- Flat side cover of a delivery robot's cabinet; painted, indoors, pushed by hands and suitcases with up to 100 N. Technicians take it off.
- x from the robot's middle, z from the floor. Outer face at x 207.
- Front: a groove, x 204 to 205.7, open toward +y, bottom at y −172.5, rim at −169.6. A metal plate backs the cover at x 204 as far as y −44.
- Rear: the next cover's edge at y 176, 3 mm thick. That cover and the cap go on after this one, and come off before it.
- Below: a tray's rim at z 274, its inner face at x 204.
- Above: a cap from z 925, its pads at x 203.05. A roof flange at x 200 has M4 nuts at z 939, y −150, 5 and 145; the cap's own screws use the outer two.
- Inside, at y −32 and 160, firm faces at x 187.5 below z 550 and x 186 above.
- 3,000 a year.

Only one screw needs to hold this cover, because its edges can do the rest. A 1.5 mm tongue enters the front groove, a lip drops inside the tray's rim and another reaches behind the rear cover. A lip at the top lies on the roof flange, with one M4 screw at y 5; the cap's two screws pass through the same lip.

It is an ABS moulding with a 3 mm wall, 650 mm high, and 0.5 mm seams.

The front lies on the metal plate, but behind it some 200 mm would be free to bulge inward. Six horizontal ribs, 9 mm deep, cross that span. Their ends reach in further and stop 0.7 mm short of the firm faces. Untouched, the cover hangs free and fits without force; when pushed, it lands on the frame. The ribs are 1.9 mm thick, thinner than the wall, to limit sink marks under the paint.

The part in build123d (millimetres):

```python
"""Right side cover, from the front groove to the rear cover. It lies on the metal plate in front; behind that, the ends of its ribs stop on the firm faces inside when it is pushed."""

from build123d import *

CX, CY = 140, 175
R_CABINET = 67
WALL = 3
SEAM = 0.5
DRAFT = 0.6
SIDE_X = CX + R_CABINET
COLLAR_TOP = 274
CAP_Z = 925
SHEET = 2
ROOF_TOP = 952
ROOF_Z = ROOF_TOP - SHEET
DOORS = {
    "upper": dict(r=R_CABINET, z=(585, 943), travel=-300, bracket_r=57, spine_x=197, rail_y=-94, fingers=(636, 883), carriages=(650, 770), clamp=885, slot=(320, 915), motor_x=60),
    "lower": dict(r=53, z=(285, 592), travel=250, bracket_r=44, spine_x=185.5, rail_y=-155, fingers=(438, 559), carriages=(440, 560), clamp=600, slot=(420, 915), motor_x=-60),
}
PANEL_EDGE_Y = 176
SKIN_LIP_X = 200
SKIN_SCREW_Y = 5
CAP_SCREWS = (-150, 145)
SKIN_SCREW_Z = 939
CARRIER_Z = 600
CARRIER_WEB_Y = -44
GROOVE = 2.9
CARRIER_SCREWS, SKIN_RIBS, RIB_ROOM = [CARRIER_Z + z for z in (-250, -70, 70, 250)], [CARRIER_Z + 90 * (k - 2.5) for k in range(6)], 0.7
REAR_POST = (177, 160)
BRACE_T = 1.5
BRACE_ZS = (CARRIER_SCREWS[0] - 20, CARRIER_SCREWS[1] + 20)
CARRIAGE = (27, 45, 13)
CLEAR = {3: 3.4, 4: 4.5, 5: 5.5, 6: 6.6, 8: 9}
ADD = Mode.ADD
CUT = Mode.SUBTRACT


def at_x(x):
    """Sketch plane with (y, z), looking from +x."""
    return Plane.YZ.offset(x)


def oblong(plane, width, height, radius=0, centres=((0, 0),)):
    with BuildSketch(plane) as sketch:
        with Locations(*centres):
            if radius:
                RectangleRounded(width, height, radius)
            else:
                Rectangle(width, height)
    return sketch.sketch


def discs(plane, diameter, centres=((0, 0),), bore=0):
    with BuildSketch(plane) as sketch:
        with Locations(*centres):
            Circle(diameter / 2)
            if bore:
                Circle(bore / 2, mode=CUT)
    return sketch.sketch


def block(xs, ys, zs, mode=ADD):
    """A box between two values on each axis."""
    with Locations((sum(xs) / 2, sum(ys) / 2, sum(zs) / 2)):
        Box(abs(xs[1] - xs[0]), abs(ys[1] - ys[0]), abs(zs[1] - zs[0]), mode=mode)


def drill(plane, diameter, centres, depth):
    """Holes into the material behind the plane."""
    extrude(discs(plane, diameter, centres), -depth, mode=CUT)


def rail_face(name):
    """x of the upright's face that carries that door's rail."""
    return DOORS[name]["spine_x"] - CARRIAGE[2]


low, high, inner = COLLAR_TOP + SEAM, CAP_Z - SEAM, SIDE_X - WALL
front, rear = CARRIER_WEB_Y + 12, REAR_POST[1]
with BuildPart() as skin:
    block((inner, SIDE_X), (3 - CY + GROOVE, PANEL_EDGE_Y - SEAM), (low, high))
    # A tongue in the front groove, lips under the cap, in the tray and behind the rear cover, and ribs
    block((inner, inner + WALL / 2), (3 - CY, 3 - CY + GROOVE), (low, high))
    block((inner - 2.8, inner), (PANEL_EDGE_Y - 3, PANEL_EDGE_Y - SEAM), (low + 20, high - 30))
    block((inner - 2.8, inner - 0.5), (PANEL_EDGE_Y - 3, PANEL_EDGE_Y + 4), (low + 20, high - 30))
    block((inner - 2, inner), (-160, 165), (high - 2.5, high))
    block((SKIN_LIP_X, SKIN_LIP_X + WALL), (-160, 165), (high - 2.5, ROOF_Z - 3))
    block((inner - 2.8, inner), (-160, 165), (low, low + 2.5))
    block((inner - 2.8, inner - 0.4), (-160, 165), (low - 5, low))
    extrude(oblong(at_x(inner), rear - front, 1.9, centres=[((front + rear) / 2, z) for z in SKIN_RIBS]), -9, taper=DRAFT)
    for z in SKIN_RIBS:
        seat = rail_face("upper") + SHEET + BRACE_T * (z < BRACE_ZS[1])
        extrude(oblong(at_x(inner), 16, 1.9, centres=[(front, z), (rear, z)]), seat + RIB_ROOM - inner, taper=DRAFT)
    extrude(oblong(at_x(inner), 1.8, 580, centres=[(y, CARRIER_Z) for y in (-10, 110)]), -2.8)
    drill(at_x(SKIN_LIP_X + WALL), CLEAR[4], [(y, SKIN_SCREW_Z) for y in (SKIN_SCREW_Y, *CAP_SCREWS)], WALL)
    extrude(discs(at_x(SKIN_LIP_X + WALL), 9, [(SKIN_SCREW_Y, SKIN_SCREW_Z)]), -1.6, mode=CUT)

result = skin.part
```
